We need the fixed pivot for the motor side of a robot arm's joints. The moving link's housing turns on it through a 6910 ball bearing, 50 × 72 × 12, whose inner ring is 56.6 across its outside.

Distances run inward from the inner face of the side plate that holds the pivot. The bearing lies from 4 to 16 mm. A gear hub, 31.4 across, begins at 21.8 and turns at 320 rpm. Its 16 mm shaft comes out through the pivot and the plate.

The plate is 12 thick, with a 24 mm bore and four countersunk M6 holes on a 38 mm circle. From the far side the motor's spigot fills the outer 5 mm of that bore, and motor and bearing must share one axis. The radial load reaches about 2 kN when the arm is pushed sideways. It works in grease, outdoors, in frost and heat. Three to a robot makes 300 a year.

Motor and bearing must share an axis, so the pivot centres in the same 24 mm bore as the motor. Its spigot is 23.98 across and 6 long, which leaves 1 mm between it and the motor's.

The bearing sits on a 50.02 mm journal, a light press fit. I choose 42CrMo4 because steel expands like the bearing. An aluminium journal would shrink about 0.02 mm more than the ring over a 40 degree drop, and lose the fit.

A 56 mm shoulder backs the inner ring and stays inside its 56.6 mm edge, clear of the seal. The piece ends 20 mm from the plate, 1.8 short of the gear hub. A 19 mm bore gives the shaft 1.5 mm all round.

Everything but the threads is round about one axis, so it is turned from bar. Four M6 holes are then tapped right through on the mill, and the piece is blackened.

The model, in CadQuery:

```python
"""Trunnion. Z points outward along the joint's axis; the side plate's inner face lies at z = 56 (FORK_IN), and distances inward from it run toward -Z."""

import cadquery as cq

FORK_IN = 56
HUB_PCD = 38
PILOT_D = 24
CENTRED = 0.02  # play of the pilots that bring motor and bearing onto one axis

HUB_NOSE = 50.02  # for a bearing 6910

pin = (
    cq.Workplane("XY", origin=(0, 0, 36))
    .circle(56 / 2).extrude(4)
    .edges("%CIRCLE").chamfer(0.5)
    .faces(">Z").workplane()
    .circle(HUB_NOSE / 2).extrude(FORK_IN - 40)
    .faces(">Z").edges().chamfer(0.5)
    .faces(">Z").workplane()
    .circle((PILOT_D - CENTRED) / 2).extrude(6)
    .faces(">Z").edges().chamfer(0.5)
    .faces(">Z").workplane()
    .hole(19)
    .edges("%CIRCLE").edges(cq.selectors.RadiusNthSelector(0)).chamfer(0.5)
)

tapped = (
    cq.Workplane("XY", origin=(0, 0, FORK_IN))
    .polarArray(HUB_PCD / 2, 45, 360, 4)
    .circle(6 / 2).extrude(36 - FORK_IN)
)

result = pin.cut(tapped)
```
